- Six of these stand round the inside of a drone's moulded nylon body and prop the rim of its hatch against the floor.
- Heights count from the inner floor, z = 0. The flat underside of the rim is at z = 114, and moulding scatter and swelling move it by some tenths of a millimetre.
- The hatch has a radius of 120 mm. The prop must stay behind its edge, and signal leads run round the wall at a radius of 138 mm.
- Width available between neighbours: 70 mm.
- The lid's gasket pushes the rim down with about 6 N per prop.
- Leads are tied to it. It must not conduct.
- Yearly need: 1,200, for 200 drones.

Six newtons is little, so this can be a light spacer, but one so thin is still a slender column. Its two 5 mm legs have I = 2 x 5 x 1.5³ / 12 = 2.8 mm⁴. With E = 7,000 N/mm² and hinged ends they buckle at π² x 7,000 x 2.8 / 113² = 15 N, 2.5 times the load, and the bonded ends add to that. Phenolic laminate, 1.5 mm thick, insulates, bonds well and is routed flat without tooling.

The plate is 113 mm high. That leaves 1 mm under the rim for a bed of adhesive, which takes up the scatter of the moulding. A plate cut to the full 114 would lift the rim on a shallow body.

The stem is 36 mm wide, and the head spreads to 50 mm to give the rim a longer bond. Three windows of 26 x 29 mm, 35 mm apart, save mass and give the cable ties something to go round. They leave 5 mm legs at the sides and 6 mm bars between. Their 3 mm corners suit a router bit.

The part in build123d (millimetres):

```python
"""Wall plate, drawn flat: x is the width, y the height above the inner floor, z the thickness.

BELLY_Z, FLOOR_Z and RIM_Z count from the plane of the drone's arms, 48 above the inner floor.
"""

from build123d import *

WALL = 2
BELLY_Z = -50
RIM_Z = 68
FLOOR_Z = BELLY_Z + WALL
THIN_SHEET = 1.5
CORNER = 1.5
STRUT_W = 36
STRUT_HEAD = (50, 12)
STRUT_WINDOW = (26, 29)
STRUT_PITCH = 35
STRUT_BED = 1  # a bed of adhesive under the rim takes up the scatter of the moulding and its swelling
STRUT_H = RIM_Z - WALL - FLOOR_Z - STRUT_BED

with BuildPart() as plate:
    with BuildSketch():
        foot, head, neck = STRUT_W / 2, STRUT_HEAD[0] / 2, STRUT_H - STRUT_HEAD[1]
        Polygon((-foot, 0), (foot, 0), (foot, neck), (head, STRUT_H - 4), (head, STRUT_H), (-head, STRUT_H), (-head, STRUT_H - 4), (-foot, neck), align=None)
        with Locations((0, STRUT_H / 2)), GridLocations(0, STRUT_PITCH, 1, 3):
            RectangleRounded(*STRUT_WINDOW, 2 * CORNER, mode=Mode.SUBTRACT)
    extrude(amount=THIN_SHEET)

result = plate.part
```
